On each lift of a cutting head, an extension spring hangs from this pin and balances the carriage. The pin sits in an M4 thread through an 8 mm thick upright post and stands out level from the post's face; the spring's axis is 6.5 mm from that face, its coil is 9 mm across, and its end loop is of 1.1 mm wire. The pull is straight down and goes from 13 to 45 N and back with every 100 mm stroke, in dusty indoor air, and 600 pins are needed a year.

The loop has to stay on the pin and hang clear of the post. I turn the pin from 303 bar in one chucking, which suits a small threaded piece and needs no plating. A 3 mm neck, 2 mm long, is centred on the spring's axis between two 6 mm collars, from 5.5 to 7.5 mm off the post. It is that short because only the loop's 1.1 mm wire lies in it, while the 9 mm coil hanging beside the post has only 2 mm to spare. In a neck to suit the coil's width, 9.4 mm long, the loop could creep 4.15 mm toward the post and the coil foul it by up to 2.15 mm. Here the loop creeps 0.45 mm at most, and the coil stays at least 1.55 mm clear.

The worst case is a loop that has crept to the outer end, 6.95 mm from the post. At the neck's root that gives 45 x 1.45 = 65 N mm, or 25 MPa on 3 mm. At the inner end of the thread relief, also 3 mm, it would be 143 MPa if the shoulder carried nothing; with the 9.4 mm neck it would be 206 MPa, about the steel's yield. The thread's notch adds to the 143 MPa, and the pull rises and falls with every stroke. So the 6 mm shoulder must be screwed up tight on the post, where it takes much of that bending. A pin that is round all over would have nothing to tighten it by, so the inner collar, 5.5 mm long, has two flats 5 mm apart on its outer 3 mm for a spanner, milled with a driven tool in the same chucking. The M4 end is 7 mm long, so it stays inside the 8 mm post.

The model, in build123d:

```python
"""Spring pin, drawn upright: origin on its axis at the post's face, +Z outward. In service it lies level."""

from build123d import *

SIDES = (-1, 1)
LEAD_IN = 0.5
BRACKET_Z = 171
SPRING_PIN_Z = 70
SPRING_PIN_REACH = 6.5
SPRING_PIN_NECK = 3
SPANNER_FLATS, SPANNER_FLATS_L = 5, 3
STATION_Z = 95
ANCHOR_Z = 6
ANCHOR_D = 3
LIFT_COIL = (1.1, 9, 96, 120, BRACKET_Z + SPRING_PIN_Z - SPRING_PIN_NECK / 2 - STATION_Z - ANCHOR_Z - ANCHOR_D / 2)


def corners(sketch, *points):
    return [sketch.vertices().sort_by_distance((*p, 0))[0] for p in points]


def half_section(*rows):
    """Half of a turned piece: (diameter, z) at each corner; a third number is its chamfer, or if negative its radius."""
    with BuildSketch(Plane.XZ) as section:
        Polygon(*[(d / 2, z) for d, z, *_ in rows], align=None)
        for d, z, *edge in rows:
            if edge and edge[0] > 0:
                chamfer(corners(section, (d / 2, z)), edge[0])
            elif edge:
                fillet(corners(section, (d / 2, z)), -edge[0])
    return section.sketch


# the neck takes only the loop's wire, so that the coil can't creep to the post
neck0, neck1 = (SPRING_PIN_REACH + s * (LIFT_COIL[0] + 0.9) / 2 for s in SIDES)
with BuildPart() as pin:
    revolve(half_section((0, -7), (4, -7, LEAD_IN), (4, -1.5), (3, -1.5), (3, 0), (6, 0), (6, neck0), (SPRING_PIN_NECK, neck0),
                         (SPRING_PIN_NECK, neck1), (6, neck1), (6, neck1 + 1.2, 0.3), (0, neck1 + 1.2)), Axis.Z)
    with Locations(*[(0, s * (SPANNER_FLATS / 2 + 1), neck0 - SPANNER_FLATS_L / 2) for s in SIDES]):  # to tighten the shoulder on the post
        Box(8, 2, SPANNER_FLATS_L, mode=Mode.SUBTRACT)

result = pin.part
```
